A vertical lead screw opens and closes a robot's gripper, and this part holds the screw's lower end. Sixty are needed a year. Measured from the screw's axis, two 16 mm guide rods stand at 45 mm to left and right. They rise from the part's top, carry it from above, and are drawn down by M8 studs from below. The screw runs in a pair of angular contact bearings, each 10 x 30 x 9 mm, which go in from the top under a cap with four M4 screws on a 40 mm square. The screw pushes or pulls with up to 2,500 N. A bar with two limit switches needs a flat face 36 mm behind the axis, with M5 threads 11 mm either side of the middle. The rods must stand parallel to the screw, or the nut binds.

Parallel rods and screw decide how this is made. The bearing seat and both rod seats open to the top, so all three are bored in one set-up. It is milled from a block of aluminium 6061, 120 x 72 x 24 mm.

The bearing seat is 30 mm across and 18 deep, exactly the pair. Below it a 24 mm hole leaves a 3 mm shoulder under the outer ring. Each rod stands 2.5 mm deep in a 16.03 mm seat, with a 9 mm hole below for the stud.

At 2,500 N the block is a beam between rods 90 mm apart: 2,500 x 90 / 4 = 56 N m. Beside the bearing seat 42 mm of width is left, and at 24 mm thick that gives 14 MPa. The 72 mm depth puts the rear face at the 36 mm that the switch bar asks for. Its two M5 threads sit at mid-height.

The part in CadQuery (millimetres):

```python
"""Bearing block."""

import math
import cadquery as cq

PITCH = {3: 0.5, 4: 0.7, 5: 0.8, 6: 1, 8: 1.25, 10: 1.5}  # metric coarse
CLEAR = {3: 3.4, 4: 4.5, 5: 5.5, 6: 6.6, 8: 9, 10: 11}  # ISO 273 medium
LEAD_IN = 0.5
ROD_D = 16
ROD_SEAT, ROD_SEAT_H = ROD_D + 0.03, 2.5  # each end of a ground rod stands in a bored seat
BLOCK = (120, 72, 24)
SCREW_BEARING = (10, 30, 9)
BEARING_CAP_SCREWS = (40, 40)
GUIDE_X = 45
SWITCH_BAR_SCREWS = 22


def tapped(d, depth):
    """A blind thread at each place: its depth, then three pitches of tap drill and the drill's point."""
    core, floor = (d - PITCH[d]) / 2, depth + 3 * PITCH[d]
    point = floor + core * math.tan(math.radians(31))
    thread = (
        cq.Workplane("XZ")
        .polyline([(0, -point), (core, -floor), (core, -depth), (d / 2, -depth), (d / 2, 0), (0, 0)])
        .close()
        .revolve(360, (0, 0), (0, 1))
        .val()
    )
    return lambda place: thread.moved(place)


block = (
    cq.Workplane("XY")
    .box(*BLOCK, centered=(True, True, False))
    .edges("|Z")
    .fillet(8)
    .faces(">Z")
    .workplane(origin=(0, 0, BLOCK[2]))
    .cboreHole(SCREW_BEARING[1] - 6, SCREW_BEARING[1], 2 * SCREW_BEARING[2])
    .pushPoints([(-GUIDE_X, 0), (GUIDE_X, 0)])
    .cboreHole(CLEAR[8], ROD_SEAT, ROD_SEAT_H)
)

# lead-ins of the bearing and rod seats
block = block.faces(">Z").edges("%CIRCLE").filter(lambda e: e.IsClosed()).chamfer(LEAD_IN)

block = (
    block.faces(">Z")
    .workplane(origin=(0, 0, BLOCK[2]))
    .rarray(*BEARING_CAP_SCREWS, 2, 2)
    .cutEach(tapped(4, 9), True)
    .faces("<Y")
    .workplane(origin=(0, -BLOCK[1] / 2, BLOCK[2] / 2))
    .pushPoints([(SWITCH_BAR_SCREWS / 2, 0), (-SWITCH_BAR_SCREWS / 2, 0)])
    .cutEach(tapped(5, 12), True)
)

result = block
```
